Please design the base of an optical stage, 200 a year, under 3 kg and within 235 mm square. Datum: middle of the underside, z up along a 125 mm beam that tolerates no reflections. Millimetres throughout.

- Platform: octagon 203 across flats, corners R3, bore 148, underside at z 45. It must float free.
- Four steel frames, 10 thick, feet at z 4.5: 73 long at y ±88, 60 long at x ±88, all tangential. Two M4 × 8 button heads hold each from below, 12 either side of its middle.
- Key access from below at x ±88.
- M3 shoulder bolts, seated at (±18, ±79.5, 44.5).
- M6 cap screws from above, on 156 × 156 and 100 × 150.
- Size 0 sockets at y ±35, z 24, on the −x side, each with a bonded 10 × 22 terminal strip nearby.
- Two wire looms round the bore, z 35.4 and 41, in 4.8 sleeves.
- Earth: the frames hold 150 V parts. The socket shells earth the base through toothed washers, and the base must earth the frames and platform.

Loads on the platform: 80 N down, 49 N sideways.

Steel would weigh over 6 kg, so this is 6061-T6, milled from plate. It is relieved of stress between roughing and finishing, because the wall round the 140 mm bore is only 4 mm thick, and 3.5 mm beside the platform. Black anodising keeps the bore dull. The four frame seats are masked from it and stay bare, because the frames and platform are earthed through them.

The pocket leaves 0.5 mm round and under the platform. Below it, four bays with 7 mm corners hold the frames. Their seats are slots 10.3 mm wide, all cut to z 4.5 in one set-up so that the frames stand level. The floor is 18 mm thick elsewhere, but 10 mm in the socket bay: the socket washers reach down to z 17.75 and a spanner must get round the nuts.

Webs 16 mm wide enclose the inner M6 counterbores, with 2 mm of metal either side. Lugs on the bore wall take the shoulder bolts. Open ducts, 4.2 mm wide, cross webs and lugs and squeeze the loom sleeves.

The model, in FreeCAD:

```python
"""Housing."""

import FreeCAD as App
import Part
from FreeCAD import Vector
import math

PITCH = {2.5: 0.45, 3: 0.5, 4: 0.7}  # ISO coarse threads
CLEAR = {2.5: 2.9, 4: 4.5, 6: 6.6}  # ISO 273 medium clearance holes
RUN_OUT = 3  # pitches of drilled hole under a blind thread
EDGE = 0.4  # edge break
HEIGHT = 56
STATION = 88  # beam axis to the middle of each flexure frame
DRIVES, GUIDES = (180, 0), (90, 270)  # stations, as turns about the beam from the back one
STATIONS = DRIVES + GUIDES
PLATFORM_AF, PLATFORM_T, PLATFORM_BORE, PLATFORM_R = 203, 11, 148, 3
PLATFORM_Z = HEIGHT - PLATFORM_T
GAP = 0.5  # all round the platform, inside and out
SIDE, CORNER, CORNER_R, HOUSING_H, BORE, BORE_EDGE = 210, 30, 0.5, 54, 140, 0.8
MOUNT_M, MOUNT_CBORE = 6, 12  # takes ISO 4762 M6 bolts
OUTER_MOUNTS, INNER_MOUNTS = (156, 156), (100, 150)  # the inner four are reached through the platform
MOUNT_Z = 10  # metal under the bolt heads
POCKET_AF, WALL_R = PLATFORM_AF + 2 * GAP, PLATFORM_BORE / 2 - GAP
CAVITY, CAVITY_R = (196, 200), 7
LEDGE_Z, SEAT_Z = PLATFORM_Z - GAP, 4.5  # floor of the platform's pocket, and frame seats
FLOORS = {0: 18, 90: 10, 180: 18, 270: 18}  # of each station's bay; the deep one takes a spanner on the socket nuts
WEB_W, WEB_ANGLE = 16, math.degrees(math.atan2(*INNER_MOUNTS))  # webs between the bays enclose the inner mounting bolts
LUG_W, LUG_R = 10, 1  # lugs on the bore wall hold the looms beside each frame; those front and back take the shoulder bolts
DUCT_W, DUCT_Z = 4.2, 33  # the looms follow the bore wall, through an open duct in each web and lug
DUCT_R = (PLATFORM_BORE + DUCT_W) / 2
FRAME_T = 10
POST_W = 4
SEAT_W = FRAME_T + 0.3  # the seats locate the frames, and so the platform in its gap
FEET = (-12, 12)
FOOT_M = 4
FOOT_CBORE = 8.5
FOOT_SINK = 2.5
DRIVE_BLOCK, GUIDE_BLOCK = 13.5, 7  # half widths over the moving blocks
LEAF_L = 19
DRIVE_L, GUIDE_L = (2 * (block + LEAF_L + POST_W) for block in (DRIVE_BLOCK, GUIDE_BLOCK))
SET_ACCESS = 6.5
PRELOADS = (36, 159)
BOLT_M = 3
BOLT_DEPTH = 7.5
SOCKET_YS, SOCKET_Z = (-35, 35), 24
SOCKET_HOLE = 9.1
HOLE_FLATS = 8.3
HOLE_R = 1.25
SOCKET_WALL = (SIDE - CAVITY[0]) / 2
Z_AXIS = Vector(0, 0, 1)


def corners(pattern):
    """The four places of a rectangular hole pattern about the beam."""
    return [(i * pattern[0] / 2, j * pattern[1] / 2) for j in (-1, 1) for i in (-1, 1)]


def station(turn, x=0, z=0):
    """A place at one station: x along its frame."""
    return App.Placement(Vector(), App.Rotation(Z_AXIS, turn)) * App.Placement(Vector(x, STATION, z), App.Rotation())


def upright_edges(prism):
    return [e for e in prism.Edges if e.BoundBox.ZLength > GAP]


def tapped_hole(x, y, top, size, depth):
    drilled = depth + RUN_OUT * PITCH[size]
    thread = Part.makeCylinder(size / 2, depth, Vector(x, y, top - depth))
    return thread.fuse(Part.makeCylinder((size - PITCH[size]) / 2, drilled, Vector(x, y, top - drilled)))


def octagon(across_flats, height):
    radius = across_flats / 2 / math.cos(math.pi / 8)
    angles = [math.radians(22.5 + 45 * i) for i in range(8)]
    points = [Vector(radius * math.cos(a), radius * math.sin(a), 0) for a in angles]
    return Part.Face(Part.makePolygon(points + points[:1])).extrude(Vector(0, 0, height))


def housing_block():
    a, b = SIDE / 2, SIDE / 2 - CORNER
    outline = [(a, -b), (a, b), (b, a), (-b, a), (-a, b), (-a, -b), (-b, -a), (b, -a), (a, -b)]
    face = Part.Face(Part.makePolygon([Vector(x, y, 0) for x, y in outline]))
    block = face.extrude(Vector(0, 0, HOUSING_H))
    return block.makeFillet(CORNER_R, upright_edges(block))


def bays():
    """The room round each station, by its turn."""
    rooms = octagon(POCKET_AF, LEDGE_Z)
    rooms = rooms.common(Part.makeBox(*CAVITY, LEDGE_Z, Vector(-CAVITY[0] / 2, -CAVITY[1] / 2, 0)))
    # the cylinder's seam is turned into a web
    rooms = rooms.cut(Part.makeCylinder(PLATFORM_BORE / 2, LEDGE_Z).rotated(Vector(), Z_AXIS, 90 - WEB_ANGLE))
    web = Part.makeBox(WEB_W, STATION, LEDGE_Z, Vector(-WEB_W / 2, STATION / 2, 0))
    for turn in DRIVES:
        for side in (-1, 1):
            rooms = rooms.cut(web.rotated(Vector(), Z_AXIS, turn + side * WEB_ANGLE))
    lug_l = 2 * (STATION - GAP) - FRAME_T
    lug = Part.makeBox(LUG_W, lug_l, LEDGE_Z, Vector(-LUG_W / 2, -lug_l / 2, 0))
    lug = lug.makeFillet(LUG_R, upright_edges(lug))
    tips = []
    for turn in (0, 90):
        for x in (-PRELOADS[0] / 2, PRELOADS[0] / 2):
            placed = lug.translated(Vector(x, 0, 0)).rotated(Vector(), Z_AXIS, turn)
            tips += [e.CenterOfMass for e in upright_edges(placed)]
            rooms = rooms.cut(placed)
    rounded = []
    for room in rooms.Solids:
        edges = [e for e in upright_edges(room) if all((e.CenterOfMass - tip).Length > GAP for tip in tips)]
        rounded += room.makeFillet(CAVITY_R, edges).Solids
    return {turn: min(rounded, key=lambda room: (room.CenterOfMass - station(turn).Base).Length) for turn in STATIONS}


def slot(length, width, height):
    x, y = length / 2, width / 2
    outline = [
        Part.LineSegment(Vector(-x, -y, 0), Vector(x, -y, 0)),
        Part.Arc(Vector(x, -y, 0), Vector(x + y, 0, 0), Vector(x, y, 0)),
        Part.LineSegment(Vector(x, y, 0), Vector(-x, y, 0)),
        Part.Arc(Vector(-x, y, 0), Vector(-x - y, 0, 0), Vector(-x, -y, 0)),
    ]
    return Part.Face(Part.Wire([c.toShape() for c in outline])).extrude(Vector(0, 0, height))


def socket_cut_out():
    radius, flat = SOCKET_HOLE / 2, HOLE_FLATS / 2
    # centre of a corner's fillet, its middle, and its end on the round
    cy = flat - HOLE_R
    cz = math.sqrt((radius - HOLE_R) ** 2 - cy ** 2)
    angle = math.atan2(cz, cy)
    my, mz = cy + HOLE_R * math.cos(angle / 2), cz + HOLE_R * math.sin(angle / 2)
    ey, ez = radius * math.cos(angle), radius * math.sin(angle)
    half = [
        Part.LineSegment(Vector(0, flat, -cz), Vector(0, flat, cz)).toShape(),
        Part.Arc(Vector(0, flat, cz), Vector(0, my, mz), Vector(0, ey, ez)).toShape(),
        Part.Arc(Vector(0, ey, ez), Vector(0, 0, radius), Vector(0, -ey, ez)).toShape(),
        Part.Arc(Vector(0, -ey, ez), Vector(0, -my, mz), Vector(0, -flat, cz)).toShape(),
    ]
    other_half = [e.rotated(Vector(), Vector(1, 0, 0), 180) for e in half]
    return Part.Face(Part.Wire(half + other_half)).extrude(Vector(SOCKET_WALL, 0, 0))


housing = housing_block()
for x, y in corners(OUTER_MOUNTS) + corners(INNER_MOUNTS):
    housing = housing.cut(Part.makeCylinder(CLEAR[MOUNT_M] / 2, HOUSING_H, Vector(x, y, 0)))
    housing = housing.cut(Part.makeCylinder(MOUNT_CBORE / 2, HOUSING_H - MOUNT_Z, Vector(x, y, MOUNT_Z)))
rims = [e for e in housing.Edges if min(abs(e.CenterOfMass.z), abs(e.CenterOfMass.z - HOUSING_H)) < 0.001]
housing = housing.makeChamfer(EDGE, rims)
housing = housing.cut(Part.makeCylinder(BORE / 2, HOUSING_H))
bore_rims = [e for e in housing.Edges if isinstance(e.Curve, Part.Circle) and abs(e.Curve.Radius - BORE / 2) < 0.001]
housing = housing.makeChamfer(BORE_EDGE, bore_rims)

# the platform's pocket
pocket = octagon(POCKET_AF, HOUSING_H - LEDGE_Z)
pocket = pocket.makeFillet(PLATFORM_R + GAP, upright_edges(pocket))
pocket = pocket.cut(Part.makeCylinder(WALL_R, HOUSING_H - LEDGE_Z))
housing = housing.cut(pocket.translated(Vector(0, 0, LEDGE_Z)))

for turn, bay in bays().items():
    floor = Part.makeBox(SIDE, SIDE, FLOORS[turn], Vector(-SIDE / 2, -SIDE / 2, 0))
    housing = housing.cut(bay.cut(floor))

duct = Part.makeCylinder(DUCT_R + DUCT_W / 2, LEDGE_Z - DUCT_Z, Vector(0, 0, DUCT_Z))
duct = duct.cut(Part.makeCylinder(DUCT_R - DUCT_W / 2, LEDGE_Z - DUCT_Z, Vector(0, 0, DUCT_Z)))
housing = housing.cut(duct)

for x, y in corners(INNER_MOUNTS):
    sink = Part.makeCone(MOUNT_CBORE / 2 - EDGE, MOUNT_CBORE / 2 + EDGE, 2 * EDGE, Vector(x, y, LEDGE_Z - 2 * EDGE))
    housing = housing.cut(sink)

# frame seats
for turns, length in ((DRIVES, DRIVE_L), (GUIDES, GUIDE_L)):
    seat = slot(length, SEAT_W, max(FLOORS.values()) - SEAT_Z)
    for turn in turns:
        housing = housing.cut(seat.transformed(station(turn, z=SEAT_Z).toMatrix()))

for turn in STATIONS:
    for x in FEET:
        foot = station(turn, x).Base
        housing = housing.cut(Part.makeCylinder(CLEAR[FOOT_M] / 2, SEAT_Z, foot))
        housing = housing.cut(Part.makeCylinder(FOOT_CBORE / 2, FOOT_SINK, foot))
for turn in GUIDES:  # key access from below
    housing = housing.cut(Part.makeCylinder(SET_ACCESS / 2, SEAT_Z, station(turn).Base))
for x, y in corners(PRELOADS):
    housing = housing.cut(tapped_hole(x, y, LEDGE_Z, BOLT_M, BOLT_DEPTH))
for y in SOCKET_YS:
    housing = housing.cut(socket_cut_out().translated(Vector(-SIDE / 2, y, SOCKET_Z)))

result = housing.removeSplitter()
Part.show(result)
```
